- Holds a thigh pad on the leg link of an assist suit and lets it tilt 25° each way. Twenty a year.
- Datum: the link's inner face, toward the thigh. The link is 30 mm wide, with a 10 mm seat 8 mm deep and a 6.6 mm hole from there to its outer side.
- Stacked on the datum: a 1 mm plastic washer, the pad's 2.5 mm sheet with a 10.2 mm hole, then a disc spring of 20 × 10.2 mm, 0.5 mm thick. The spring needs a height of 0.7 mm to press with 245 N, so that the pad stays where it is put.
- The pad's lining is 5 mm thick and leaves a space of 19 mm radius round the pivot. Nothing may stand above it against the thigh.
- The pad pushes with 170 N fore and aft, about 87 mm inboard of its sheet. That tries to prise the sheet off the link with 15 N m.

The pivot is a headed stud, turned from 7075 and hard anodised because the pad rubs on it.

The 9.96 mm stem is 12.2 mm long: 8 in the link's seat and 4.2 for washer, sheet and spring. When its end meets the seat's floor, the spring has its 0.7 mm whatever the screw's torque. An M6 thread right through takes a screw from the link's outer side.

The head has to resist the prising. It nearly fills the space in the lining, 36 mm across, but its rim never bears: the spring is flat at 0.5 mm and stops the sheet after 0.2 mm, when the rim is still 0.4 mm clear. Between the spring's edge and the link's far edge there are 25 mm, so 15 N m becomes about 600 N. Acting 10 mm off the axis, that puts about 83 MPa in the threaded stem, which 7075 bears easily. The width beyond the spring adds nothing to this: a 22 mm head would hold as well.

At 4 mm thick, the head ends 4.7 mm above the sheet, just under the lining's surface.

The model, in CadQuery:

```python
"""Pad pivot."""

import cadquery as cq

RUN = 0.04
LEAD_IN = 0.5
THRUST_T = 1
SPRING_GAP = 0.7
PAD_T = 2.5
PIVOT_D = 10
PIVOT_HEAD = (36, 4)
PIVOT_DEEP = 8

PIVOT_GRIP = THRUST_T + PAD_T + SPRING_GAP


def make_pad_pivot():
    """Seats in the thigh link at z = 0; its head holds the pad through a disc spring."""
    head_d, head_t = PIVOT_HEAD
    return (
        cq.Workplane("XY", origin=(0, 0, -PIVOT_GRIP - head_t))
        .circle(head_d / 2)
        .extrude(head_t)
        .faces(">Z")
        .workplane()
        .circle((PIVOT_D - RUN) / 2)
        .extrude(PIVOT_GRIP + PIVOT_DEEP)
        .faces("<Z or >Z")
        .edges()
        .chamfer(LEAD_IN)
        .faces(">Z")
        .workplane()
        .hole(6)  # M6 through
    )


result = make_pad_pivot()
```
